In a trolley's sideways-travel gear, a flat link joins two rocking levers, and this pin makes the joint at each end. Measured from the outer face of the first lever plate, the pin passes 6 mm plates at 0 to 6 and 52 to 58 mm, a 7 mm spacer, and then the link at 65.3 to 71.3 mm. All bores are 16 mm. At the front lever a cylinder's eye, 44 mm wide, fills the space between the plates and pushes with about 9 kN. Against it the link pulls with up to 7.5 kN, outside both plates, while the levers swing 30°. The pin goes in from the first plate's side and has to come out again for service. The trolley's frame stands 16 mm from that plate, so the pin is fitted and drawn with the levers lowered out of the frame. It works close to a wet floor. Two per trolley, 600 a year.

The link hangs outside the plates, so the pin bends. From the middle of the link to the middle of the outer plate is 13.3 mm: 7.5 kN × 13.3 mm = 100 Nm. At the front lever the cylinder's push raises that to about 130 Nm between the plates. On a 15.7 mm shank this is about 340 MPa, above the yield of mild steel, so I use 42CrMo4.

The pin is turned from bar and zinc plated against the wet. A shank of 15.7 mm goes through the 16 mm bores by hand even after plating. The head is 22 mm across and only 3 mm thick. At the far end a groove of 12 mm diameter takes a standard DIN 6799 clip, which comes off without hammering. The groove starts 71.8 mm under the head, which leaves the stack 0.8 mm of play so that the levers don't bind. Beyond the groove 3.65 mm of metal backs the clip, with a chamfered tip to find the bores.

CAD program (build123d, mm):

```python
"""Link pin."""

from build123d import *

PLATE = 6
PLATE_X = (249, 301)
LINK_SPACER = 7
LINK_X = PLATE_X[1] + PLATE + LINK_SPACER + 0.3
CLEVIS_D, CLEVIS_GRIP = 16, LINK_X + PLATE - PLATE_X[0] + 0.5


def outline(*corners):
    """A sketch through corners (u, v) or (u, v, radius)."""
    if sum(a[0] * b[1] - b[0] * a[1] for a, b in zip(corners, corners[1:] + corners[:1])) < 0:
        corners = corners[::-1]
    with BuildSketch() as shape:
        Polygon(*[c[:2] for c in corners], align=None)
        for u, v, radius in (c for c in corners if len(c) == 3):
            fillet(shape.vertices().sort_by_distance((u, v, 0))[0], radius)
    return shape.sketch


def turned(*profile, place=Location(), mode=Mode.ADD):
    """Revolves a closed profile of (diameter, z) or (diameter, z, radius) about the z of place."""
    half = outline(*[(p[0] / 2, *p[1:]) for p in profile])
    revolve(place * (Plane.XZ * half), Axis.Z.located(place), mode=mode)


def clevis_profile(grip):
    """A headed pin with the groove of a DIN 6799 clip of size 12; z = 0 lies under the head."""
    d = CLEVIS_D - 0.3
    return [(21, -3), (22, -2.5), (22, 0), (d, 0), (d, grip), (12, grip), (12, grip + 1.35), (d, grip + 1.35), (d, grip + 4), (d - 2, grip + 5)]


def solid_of(profile):
    turned((0, profile[0][1]), *profile, (0, profile[-1][1]))


with BuildPart() as p:
    solid_of(clevis_profile(CLEVIS_GRIP))

result = p.part
```
